- Needed: 100,000 a year, for a construction-set robot used indoors.
- It ties two fore-and-aft links to a cross beam behind them, and so steadies a 20 g sensor that stands on the links.
- Datum: the left pin on the cross beam. Pins stand upright at (0, 0) and (0, 32) in the cross beam, and at (-16, 0) and (-16, 32) in the links; x to the rear, in mm.
- All four pins enter from below. They need 4.85 mm holes, 6.2 x 0.8 mm counterbores, and faces 7.8 mm apart.
- Each pin snaps in with about 18 N and pulls out with about 25 N.
- The beams' top faces lie 0.2 mm below the part.
- The part is seen from above.

Only four points need joining, and nothing has to be carried in the space between them. A U that follows the pins does this with less plastic than a plate, and as one piece it fixes the links 32 mm apart.

It is injection moulded in ABS. The bands are 7.4 mm wide. Solid, they would sink on the visible side, so channels 4.6 mm wide are cored from below. They leave a 1.5 mm roof, 1.1 mm under two shallow recesses in the top, and side walls of about 1.4 mm. The top stays closed. Inside, walls and roof meet in a 0.8 mm radius.

Each channel stops 3.9 mm from a hole's axis. That leaves a full ring round the 4.85 mm bore, and 0.8 mm beside the lower counterbore, where the pin's collar sits. The outside parts at mid-thickness and drafts both ways. The gate is in the rear edge.

The part in CadQuery (millimetres):

```python
"""Bracket."""

import math
import cadquery as cq


def bearing(start, end):
    return math.degrees(math.atan2(end[1] - start[1], end[0] - start[0]))


PITCH = 8.0
HOLE_D = 4.85
CBORE_D, CBORE_DEPTH = 6.2, 0.8
BEAM_W, BEAM_T = 7.4, 7.8
DRAFT = 0.6
SLOPE = math.tan(math.radians(DRAFT))
INSIDE_R = 0.8  # where the walls of a moulding meet inside it
REAR_X = 3 * PITCH


def drafted_slot(a, b, width, start, height, inset=0.0):
    """A round-ended band between two points, narrowing by the mould's draft as it rises."""
    middle = ((a[0] + b[0]) / 2, (a[1] + b[1]) / 2, start)
    length = math.dist(a, b) - 2 * inset + width
    return (
        cq.Workplane("XY", origin=middle)
        .slot2D(length, width, bearing(a, b))
        .extrude(height, taper=DRAFT)
    )


def pin_hole():
    """The room of one pin hole, along z: narrowest in the middle, with a counterbore at each face."""
    seat = BEAM_T / 2 - CBORE_DEPTH
    half = [(HOLE_D / 2 + seat * SLOPE, seat), (CBORE_D / 2, seat), (CBORE_D / 2 + 0.04, PITCH / 2), (0, PITCH / 2)]
    return (
        cq.Workplane("XZ")
        .polyline([(r, -z) for r, z in half[::-1]] + [(HOLE_D / 2, 0)] + half)
        .close()
        .revolve(360, (0, 0), (0, 1))
    )


def make_bracket():
    """The grey U behind the gyro: closed on top, with a hole at each corner.
    The brief's datum, the left pin on the cross beam, is at (24, -16) here; z = 0 is the middle of the thickness, and +z is up."""
    corners = [(PITCH, -2 * PITCH), (REAR_X, -2 * PITCH), (REAR_X, 2 * PITCH), (PITCH, 2 * PITCH)]
    beams = list(zip(corners, corners[1:]))

    piece = drafted_slot(*beams[0], BEAM_W, 0, BEAM_T / 2)
    for a, b in beams[1:]:
        piece = piece.union(drafted_slot(a, b, BEAM_W, 0, BEAM_T / 2))
    piece = piece.mirror("XY", union=True)

    for a, b in beams:
        channel = drafted_slot(a, b, 4.6, -BEAM_T / 2, BEAM_T - 1.5, inset=6.2)
        piece = piece.cut(channel.faces(">Z").edges().fillet(INSIDE_R))

    recess = cq.Sketch().rect(3.2, 5).vertices().fillet(0.8)
    for x, y in (corners[0], corners[-1]):
        piece = piece.cut(
            cq.Workplane("XY", origin=(x + 5.6, y, BEAM_T / 2))
            .placeSketch(recess)
            .extrude(-0.4, taper=DRAFT)
        )

    hole = pin_hole()
    for x, y in corners:
        piece = piece.cut(hole.translate((x, y, 0)))
    return piece


result = make_bracket()
```
